- Job: seal the joint between a mower's chassis wall and the housing that carries a wheel's axle.
- Datum: the axle's centre, x level, y up.
- Chassis side: a flat ring round the port, 54.9 mm inside and 60.8 outside.
- Housing side: a flat flange, 86 x 66 mm with 9 mm corners. A pilot 54.1 mm across passes into the port.
- Four round feet on the flange, 7.6 mm across, at x ±35, y ±22. The screws pull them hard against the chassis, which fixes the gap at 1.2 mm.
- Exposed to rain, hosing to IPX5, mud and grass juice.
- The part is put on the housing first, and the two go into the wall together, on edge.
- Two per mower, 40,000 a year.

Since the feet set the gap, I only choose how far the rubber is squeezed. A 1.5 mm sheet in 1.2 mm gives 20 %, enough to seal on a ring just 3 mm wide without loading the screws much.

A plain ring would seal as well, but it would hang only on the pilot, and could fold or slip off while the housing is brought up to an upright wall. I let the gasket cover the whole flange, 86 x 66 mm, with four 8 mm holes that slip over the 7.6 mm feet and keep it centred. The middle opening is 55 mm, so it clears the pilot and leaves the sealing ring covered.

EPDM stands weather and water. The shape is flat with plain holes, so a steel-rule die cuts it from sheet in one stroke, and no mould is needed.

CAD program (build123d, mm):

```python
"""Axle gasket."""

import math
from build123d import *

PORT_D = 54.4
PORT_SCREWS = ((35, 22), (35, -22), (-35, 22), (-35, -22))
GASKET = 1.5
GASKET_HOLE = 8
HOUSING = (86, 66, 4)


def tan(degrees):
    return math.tan(math.radians(degrees))


def shifted(points, by):
    return [(by[0] + x, by[1] + y) for x, y in points]


def outline(points, radius=0.0, grow=0.0, mirrored=False):
    """A polygon with rounded corners, grown or shrunk; mirrored: the points give the half y > 0."""
    points = [*points, *((x, -y) for x, y in points[::-1])] if mirrored else list(points)
    if sum(a[0] * b[1] - b[0] * a[1] for a, b in zip(points, points[1:] + points[:1])) < 0:
        points.reverse()
    with BuildSketch() as shape:
        Polygon(*points, align=None)
        if radius:
            fillet(shape.vertices(), radius)
        if grow:
            offset(amount=grow, kind=Kind.INTERSECTION)
    return shape.sketch


def oblong(length, width, radius=0.0, at=(0, 0)):
    return outline(shifted(((-length / 2, width / 2), (length / 2, width / 2)), at[:1] + (0,)), radius, mirrored=True).moved(Pos(0, at[1]))


def slab(shape, root, tip, draft=1.0, mode=Mode.ADD, plane=Plane.XY):
    """Extrudes a sketch from level root to level tip, narrowing by its draft."""
    solids = extrude(shape.faces(), abs(tip - root), taper=draft, mode=Mode.PRIVATE).solids()
    return add([plane.offset(root) * (solid if tip > root else solid.mirror(Plane.XY)) for solid in solids], mode=mode)


def turned(points, mode=Mode.ADD, at=(0, 0)):
    """Revolves a profile (r, z) about an upright axis."""
    return revolve(Plane.XZ.moved(Pos(*at)) * outline(points), Axis((*at, 0), (0, 0, 1)), mode=mode)


def pattern(profile, points, plane, mode):
    """A turned profile (r, level) at each point."""
    with BuildPart(mode=Mode.PRIVATE) as one:
        turned(profile)
    return add([plane.location * Pos(p[0], p[1]) * one.part for p in points], mode=mode)


LAND, PIN_DRAFT = 6, 0.8  # a core pin is straight for this length, and tapered for the rest


def bore(d, mouth, floor, lead, land=None):
    """The side of a hole, from its floor to the lead-in at its mouth. A deep moulded one is straight only near the mouth (land = 0),
    at the floor (1), or in the middle (0.5), from where it opens to both ends."""
    way, spare = math.copysign(1, floor - mouth), abs(floor - mouth) - lead - LAND
    if land is None or spare < 1:
        return [(0, floor), (d / 2, floor), *([(d / 2, mouth + way * lead)] if lead else []), (d / 2 + lead, mouth)]
    start, flare = mouth + way * (lead + land * spare), land * spare * tan(PIN_DRAFT)
    return list(dict.fromkeys((round(r, 4), round(z, 4)) for r, z in (
        (0, floor), (d / 2 + (1 - land) * spare * tan(PIN_DRAFT) * (1 if land else -1), floor), (d / 2, start + way * LAND), (d / 2, start),
        (d / 2 + flare, mouth + way * lead), (d / 2 + flare + lead, mouth))))


def holes(points, d, mouth, floor, lead=0.4, plane=Plane.XY, mode=Mode.SUBTRACT, land=None):
    return pattern([*bore(d, mouth, floor, lead, land), (0, mouth)], points, plane, mode)


def axle_flange():
    return oblong(*HOUSING[:2], 9)


with BuildPart() as gasket:
    slab(axle_flange(), 0, GASKET, 0)
    holes([(0, 0)], PORT_D + 0.6, GASKET, 0, 0)
    holes(PORT_SCREWS, GASKET_HOLE, GASKET, 0, 0)

result = gasket.part
```
